The push bar of our cart hangs on two 20 mm stainless steel 304 stubs, one at each side of the mast. Your part ties a stub to the mast's post; 80 a year, and one shape for both sides if possible.

Datum: the post's outer face (x = 0, outboard positive) and its rear edge (y = 0, rearward positive), at the stub's height (z = 0). The post is aluminium, 60 mm deep from front to rear and 30 mm thick, and can take M8 threads 16 mm deep. The stub's axis must lie at y = 20, and there is free space inboard of it behind the post.

An arm on the stub, its middle at x = 178, reaches 200 mm further back to the grip. A person leaning on the bar puts 400 N down on each grip end. It will be wiped with cleaning agents.

Putting the stub behind the post leaves both faces of the joint open, so the 20 mm bar can pass through a plate and be welded all round on each side. The part is therefore a flat plate of stainless steel 304, 102 x 54 mm, with a 20.1 mm hole.

Thickness follows from twist. The 400 N act 178 mm out from the post, and their 71 N m twist the piece of plate behind it with about 32 MPa at 12 mm. At 6 mm it would be near 120 MPa, about where this steel yields in shear.

Four M8 screws stand in a 28 mm square over the post. The grip lies 250 mm behind their centre, so they resist 100 N m, about 1.3 kN across each; the 71 N m add some 0.8 kN of pull on each upper one. They are countersunk, which leaves nothing to catch a sleeve. Since the plate is symmetrical about the stub's height, the same one turned over fits the other side. It is laser cut, drilled in a jig and tumbled.

The part in build123d (millimetres):

```python
"""Handle mount, for the right side.

Its origin lies on the stub's axis, so the post's rear edge is at y = -20 here; x = 0 is the face on the post.
"""

from build123d import *

CLEARANCE = {3: 3.4, 4: 4.5, 5: 5.5, 6: 6.6, 8: 9, 10: 11}
COUNTERSINK = 2.24  # head of ISO 10642, in diameters
RIGHT = (1, 0, 0)
LEFT = (-1, 0, 0)
STANDING = (Align.CENTER, Align.CENTER, Align.MIN)


def pm(size):
    return size, -size


def grid(us, vs):
    return [(u, v) for u in us for v in vs]


HANDLE_T = 12
STUB_D = 20
MOUNT_SCREWS = grid((-64, -36), pm(14))
STUB_HOLE = STUB_D + 0.1


def at_x(x, points):
    return [(x, y, z) for y, z in points]


def along(points, way, start=0):
    return Locations(*[Plane(Vector(p) + Vector(way) * start, z_dir=way) for p in points])


def boss(points, way, d, length, start=0, mode=Mode.ADD):
    with along(points, way, start):
        Cylinder(d / 2, length, align=STANDING, mode=mode)


def drilled(points, way, d, depth, start=0):
    boss(points, way, d, depth, start, Mode.SUBTRACT)


def lead_in(points, way, d, size=0.5):
    with along(points, way):
        Cone(d / 2 + size, d / 2, size, align=STANDING, mode=Mode.SUBTRACT)


def countersunk(points, way, m, through):
    drilled(points, way, CLEARANCE[m], through)
    lead_in(points, way, CLEARANCE[m], (COUNTERSINK * m - CLEARANCE[m]) / 2)


def outline(plane, corners):
    """A closed sketch through corners (u, v) or (u, v, radius)."""
    with BuildSketch() as flat:
        with BuildLine():
            Polyline(*[c[:2] for c in corners], close=True)
        make_face()
        for c in corners:
            if len(c) == 3:
                fillet(flat.vertices().sort_by_distance((*c[:2], 0))[0], c[2])
    return plane * flat.sketch


def rounded(plane, us, vs, r):
    return outline(plane, [(us[0], vs[0], r), (us[1], vs[0], r), (us[1], vs[1], r), (us[0], vs[1], r)])


with BuildPart() as mount:
    extrude(rounded(Plane.YZ, (-76, 26), pm(27), 6), HANDLE_T, RIGHT)
    drilled([(0, 0, 0)], RIGHT, STUB_HOLE, HANDLE_T)
    countersunk(at_x(HANDLE_T, MOUNT_SCREWS), LEFT, 8, HANDLE_T)

result = mount.part
```
